This lid closes a 15 g slide-in battery case and must also keep it in a small quadcopter until a thumb frees it, in dry air, 200,000 a year. With y toward the tail and z up from the aircraft's floor, the ABS tray below has its underside at z = 10.8 and its rim at z = 18.25, runs from y = -16.6 to 43.4, is 20 mm wide with 1.6 corners and has a 17.9 x 57.9 opening over a cell that ends at z = 17.85 as drawn and needs the 0.4 above that for its tape and swelling. The cell is 17.4 wide, its long edges are rounded by 2, and it reaches back to y = 42.2. The aircraft's tail wall lies between y = 37.4 and 38.4, with a mouth from z = 10.75 to 19.5 and above it a notch 12.2 wide that ends at z = 22.5; a circuit board hangs at z = 20.5 ahead of y = 24.6, and a case put in upside down must be refused at the mouth.

One ABS moulding serves as lid, latch and key, and it welds to the tray.

The plate is 1.05 thick, with a 0.35 lip that centres it in the tray. Along the sides the lip stays off the cell, whose rounded edges lie 0.7 below it. Across the rear end it would hang only 0.05 over the cell and take 0.35 of the 0.4 kept for tape and swelling, and so press on the pouch. There it is left out, over the 16.4 between its two sides, whose ends still centre the lid lengthwise.

The latch is a lever 11 wide and 1.3 thick, rooted at y = 26.6, behind the circuit board. Its hook rises to z = 23.2, so it catches 0.7 behind the tail wall. The ribbed pad lies outside the tail, 16.9 from the root. With a rigid root, 4 N there sinks the hook by 0.7; the plate gives too, so it should take less. The pad stops on the case after 2.2, at about 33 MPa in the root, which ABS bears. The root's front foot is pulled too, at up to 26 MPa, which a sharp corner on the plate would about double. A radius of 0.5 there, a third of the root's thickness, holds the peak to about 1.3 times that, or 34 MPa. A mould slide forms the room under the lever.

A rib 0.9 high runs along the plate, and ends 1 ahead of the latch's root so as not to break the radius there. Upside down, the 8.5 case then measures 9.4, too much for the 8.75 mouth.

CAD program (CadQuery, mm):

```python
"""Battery lid."""

import math
import cadquery as cq

WALL = 1.0
RIB = 1.1
LEAD_IN = 0.3
RIB_DRAFT = 0.7  # of the key rib
TAIL = 38.4
PACK_L = 60
PACK_W = 20
PACK_H = 8.5
PACK_FRONT = -16.6
PACK_Z = 10.8
PACK_WALL = 1.05
PACK_CORNER = 1.6
PACK_REAR, PACK_TOP = PACK_FRONT + PACK_L, PACK_Z + PACK_H
PACK_RIM = PACK_TOP - PACK_WALL
LID_LIP_W, LID_LIP_H = 0.7, 0.35
KEY_H = 0.9  # a rib along the lid: upside down, the pack stops at the sill
LATCH_W, LATCH_T, LATCH_FRONT, LATCH_ROOT, LATCH_END, LATCH_GAP, LATCH_STROKE = 11, 1.3, 25.1, 26.6, 46, 1.0, 2.2
HOOK_Y, HOOK_H, HOOK_LEAD = TAIL - WALL - 0.15, 0.7, 20
PAD_RIB_D, PAD_RIB_PITCH, PAD_RIB_COUNT = 1.2, 1.8, 3


def slope(degrees):
    return math.tan(math.radians(degrees))


def fin(x, y, width, length, start, end, draft=RIB_DRAFT):
    """A rib that measures width x length at its free end, and has draft from there back to start."""
    more = 2 * slope(draft) * abs(end - start)
    return (
        cq.Workplane("XY", origin=(x, y, start))
        .rect(width + more, length + more)
        .workplane(offset=end - start)
        .rect(width, length)
        .loft(ruled=True)
    )


def latch_under(y):
    """The height of the latch lever's underside."""
    return PACK_TOP + LATCH_GAP + (LATCH_STROKE - LATCH_GAP) * (y - LATCH_ROOT) / (PACK_REAR - LATCH_ROOT)


LATCH_NOTCH_TOP = round(latch_under(TAIL) + LATCH_T + 0.1, 1)


def pack_block(inset, z, height, longer=0.0):
    """The battery case's plan, or drawn out longer toward the tail, as a block; its front corners lead it into the bay."""
    return (
        cq.Workplane("XY", origin=(0, PACK_FRONT + (PACK_L + longer) / 2, z))
        .rect(PACK_W - 2 * inset, PACK_L + longer - 2 * inset)
        .extrude(height)
        .edges("|Z")
        .fillet(max(PACK_CORNER - inset, 0.3))
    )


def latch():
    """The lever springs up from its root; 2.7 N on its ribbed pad free the hook, which sinks 0.5 more before the pad stops."""
    top = lambda y: latch_under(y) + LATCH_T
    foot = (LATCH_FRONT, PACK_TOP - 0.02)  # in tension; its radius runs out just within the plate
    crest = LATCH_NOTCH_TOP + HOOK_H
    ramp = HOOK_Y - 0.5 - (crest - top(HOOK_Y)) / slope(HOOK_LEAD)
    side = cq.Workplane("YZ", origin=(-LATCH_W / 2, 0, 0))
    lever = (
        side.polyline([
            (LATCH_FRONT - 1, PACK_TOP - 0.2),
            (LATCH_ROOT, PACK_TOP - 0.2),
            (LATCH_ROOT, latch_under(LATCH_ROOT)),
            (LATCH_END, latch_under(LATCH_END)),
            (LATCH_END, top(LATCH_END)),
            (HOOK_Y, top(HOOK_Y)),
            (HOOK_Y, crest),
            (HOOK_Y - 0.5, crest),
            (ramp, top(ramp)),
            (LATCH_FRONT + 0.05, top(LATCH_FRONT)),
            foot,
            (LATCH_FRONT - 1, foot[1]),
        ])
        .close()
        .extrude(LATCH_W)
    )
    for (y, z), radius in (
        ((LATCH_ROOT, latch_under(LATCH_ROOT)), 0.5),
        ((LATCH_FRONT + 0.05, top(LATCH_FRONT)), 1.2),
        (foot, 0.5),
    ):
        lever = lever.edges(cq.selectors.NearestToPointSelector((0, y, z))).fillet(radius)
    for n in range(PAD_RIB_COUNT):
        y = LATCH_END - PAD_RIB_D / 2 - 0.1 - n * PAD_RIB_PITCH
        lever = lever.union(side.moveTo(y, top(y) - 0.05).circle(PAD_RIB_D / 2).extrude(LATCH_W))
    return lever


# Drawn as welded, without the ridge that melts in the ultrasonic weld
lid = pack_block(0, PACK_RIM, PACK_WALL).faces(">Z").edges().chamfer(LEAD_IN)
lip = pack_block(PACK_WALL + 0.06, PACK_RIM, -LID_LIP_H).cut(
    pack_block(PACK_WALL + 0.06 + LID_LIP_W, PACK_RIM, -LID_LIP_H, longer=2)
)  # locates it in the tray; open at the rear, over the cell
key = fin(
    0, (PACK_FRONT + LATCH_FRONT - 0.5) / 2, RIB, LATCH_FRONT - PACK_FRONT - 1.5, PACK_TOP - 0.2, PACK_TOP + KEY_H
)  # ends short of the radius at the latch's foot

result = lid.union(lip).union(key).union(latch())
```
